In a stepper motor's stator the copper must be kept off the iron, and the coils joined on a ring board at the rear. This piece does both jobs from the rear end. Heights are from the stack's end.
- Stack: 28 mm long; eight poles 7 mm wide; slots from radius 19.7, where the shoes' backs slope 30 degrees, to 25.5; slot mouths 1.9 mm.
- A 0.1 mm film already lines each slot from end to end. A second insulator enters equally far from the front.
- Coils: 100 turns of 0.25 mm wire per pole, 3.4 mm thick, needle-wound in place; class B.
- Board: ring 39 to 50.6 mm across, 1 mm thick, with four 1.4 mm holes on radius 23.6 at 22.5, 112.5, 247.5 and 337.5 degrees.
- Room outside the stack: radius 18.7 to 25.7, height 8.
- 20,000 a year.

Eight slot linings, the end walls and the board's supports can be one moulding, so I make it in PA6-GF30, stiff enough for the pull of the wire.

The linings are 0.82 mm thick and reach 13.7 mm into the stack. The two insulators thus stop 0.6 mm apart, and the film covers the iron in between. Slits toward the bore let the needle through.

Outside the stack a collar rises 5.3 mm. Over each pole a channel with a 1 mm floor takes the coil's end, which reaches 4.4 mm and so stays 0.9 mm below the board. Ribs 1.6 mm wide stand in the slots between neighbouring coils and back up the posts.

Four 1.3 mm posts pass through the board and are melted into 2.2 mm heads, so it needs no screws. The walls have 0.5 degrees of draft.

CAD program (CadQuery, mm):

```python
"""Rear insulator."""

import cadquery as cq
from math import cos, radians, sin, sqrt, tan

SHEET = 0.35
ROTOR_TEETH, POLES = 50, 8
TOOTH_SHARE = 0.42  # tooth width over pitch
SHOE_SLOPE = 30


class MOTOR:
    sheets, bore, teeth = 80, 36, 6
    pole, shoe, back = 7, 19.5, 25.5
    guard, film, apart = 19.7, 0.1, 0.6
    collar, board_t = 5.3, 1


LINER, LINER_PLAY, END_PLATE, MOULD_DRAFT = 0.82, 0.02, 1, 0.5
RIB_W, RIB_IN = 1.6, 1.9
POST_D = 1.3
POST_HEAD_D = 2.2
POST_HEAD_H = 0.5
POST_ANGLES = (22.5, 112.5, 247.5, 337.5)


def turn(x, y, angle):
    a = radians(angle)
    return x * cos(a) - y * sin(a), x * sin(a) + y * cos(a)


def lean(height, angle):
    return height * tan(radians(angle))


SLOT_ANGLE = 180 / POLES


def posts(core):
    return [turn(core.back - RIB_IN, 0, a) for a in POST_ANGLES]


def slot_corners(core, inset=0):
    """Where a pole's side meets its shoe and the yoke, measured along and across that pole."""
    side = core.pole / 2 + inset
    neck = (core.shoe + inset - side * sin(radians(SHOE_SLOPE))) / cos(radians(SHOE_SLOPE))
    return (neck, side), (sqrt((core.back - inset) ** 2 - side ** 2), side)


def slot_apex(core, inset):
    return (core.shoe + inset) / cos(radians(SHOE_SLOPE - SLOT_ANGLE))


def slot_outline(core, inset, z):
    """The winding slot that lies along x, shrunk by inset."""
    (nx, ny), (rx, ry) = (turn(*p, -SLOT_ANGLE) for p in slot_corners(core, inset))
    return (
        cq.Workplane("XY", origin=(0, 0, z))
        .moveTo(rx, -ry)
        .lineTo(nx, -ny)
        .lineTo(slot_apex(core, inset), 0)
        .lineTo(nx, ny)
        .lineTo(rx, ry)
        .threePointArc((core.back - inset, 0), (rx, -ry))
        .close()
        .val()
    )


def slot_opening(core):
    """Width of the gap between two pole shoes, through which the winding needle passes."""
    return core.bore * sin(radians(SLOT_ANGLE - (core.teeth - 1 + TOOTH_SHARE) * 180 / ROTOR_TEETH))


def liner_length(core):
    """The two liners stay apart even in a stack that is short."""
    return (core.sheets * SHEET - core.apart) / 2


def wire_inset(core):
    """From the iron to the wire, at the stack's end."""
    return core.film + LINER_PLAY + LINER


def window_outline(core, shrink, z):
    """The room for the wire along x, with its rib and its mouth, shrunk from its size at the collar's top."""
    inset = wire_inset(core) - lean(core.collar, MOULD_DRAFT) + shrink
    (nx, ny), (rx, ry) = (turn(*p, -SLOT_ANGLE) for p in slot_corners(core, inset))
    outer = core.back - inset
    mouth = (slot_opening(core) + 0.5) / 2 - shrink
    mouth_in = core.shoe - 1.5 + shrink
    mouth_out = slot_apex(core, inset) + lean(mouth, SHOE_SLOPE - SLOT_ANGLE)
    rib = RIB_W / 2 + shrink
    rib_x, rib_root = core.back - RIB_IN, sqrt(outer ** 2 - rib ** 2)
    return (
        cq.Workplane("XY", origin=(0, 0, z))
        .moveTo(rx, -ry)
        .lineTo(nx, -ny)
        .lineTo(mouth_out, mouth)
        .lineTo(mouth_in, mouth)
        .lineTo(mouth_in, -mouth)
        .lineTo(mouth_out, -mouth)
        .lineTo(nx, ny)
        .lineTo(rx, ry)
        .threePointArc(turn(outer, 0, -SLOT_ANGLE / 3), (rib_root, -rib))
        .lineTo(rib_x, -rib)
        .threePointArc((rib_x - rib, 0), (rib_x, rib))
        .lineTo(rib_root, rib)
        .threePointArc(turn(outer, 0, SLOT_ANGLE / 3), (rx, -ry))
        .close()
        .val()
    )


def around(shape, radius, start):
    """One copy of the shape for each pole."""
    return (
        cq.Workplane("XY")
        .polarArray(radius, start, 360, POLES)
        .eachpoint(lambda loc: shape.moved(loc))
    )


def insulator_windows(core):
    """The eight rooms for the wire, each with its slit toward the bore."""
    depth = core.collar + liner_length(core)
    window = cq.Solid.makeLoft(
        [
            window_outline(core, 0, core.collar),
            window_outline(core, lean(depth, MOULD_DRAFT), core.collar - depth),
        ],
        True,
    )
    return around(window, 0, SLOT_ANGLE)


def insulator(core):
    slant, outer = lean(core.collar, MOULD_DRAFT), core.back + 0.1
    (neck, side), (root, _) = slot_corners(core, wire_inset(core))
    length, play = liner_length(core), core.film + LINER_PLAY

    ring = (
        cq.Workplane("XZ")
        .polyline([(core.guard, 0), (outer, 0), (outer - slant, core.collar), (core.guard + slant, core.collar)])
        .close()
        .revolve(360, (0, 0, 0), (0, 1, 0))
    )
    liner = cq.Solid.makeLoft(
        [
            slot_outline(core, play, 0),
            slot_outline(core, play + lean(length, MOULD_DRAFT), -length),
        ],
        True,
    )

    # a channel over each pole for the coil's end
    height = core.collar - END_PLATE
    long, wide, flare = root - neck - 0.2, 2 * side + 0.4, 2 * lean(height, MOULD_DRAFT)
    channel = (
        cq.Workplane("XY", origin=(0, 0, END_PLATE))
        .rect(long, wide)
        .workplane(offset=height)
        .rect(long + flare, wide + flare)
        .loft(ruled=True)
        .val()
    )

    return (
        ring.union(around(liner, 0, SLOT_ANGLE))
        .cut(insulator_windows(core))
        .cut(around(channel, (neck + root) / 2, 0))
    )


core = MOTOR
staked = True

body = insulator(core)
stem = core.board_t + (0 if staked else POST_HEAD_H * (POST_HEAD_D / POST_D) ** 2)
piece = body.union(
    cq.Workplane("XY", origin=(0, 0, core.collar))
    .pushPoints(posts(core))
    .circle(POST_D / 2)
    .extrude(stem)
)
if staked:
    piece = piece.union(
        cq.Workplane("XY", origin=(0, 0, core.collar + core.board_t))
        .pushPoints(posts(core))
        .circle(POST_HEAD_D / 2)
        .extrude(POST_HEAD_H)
    )

result = piece
```
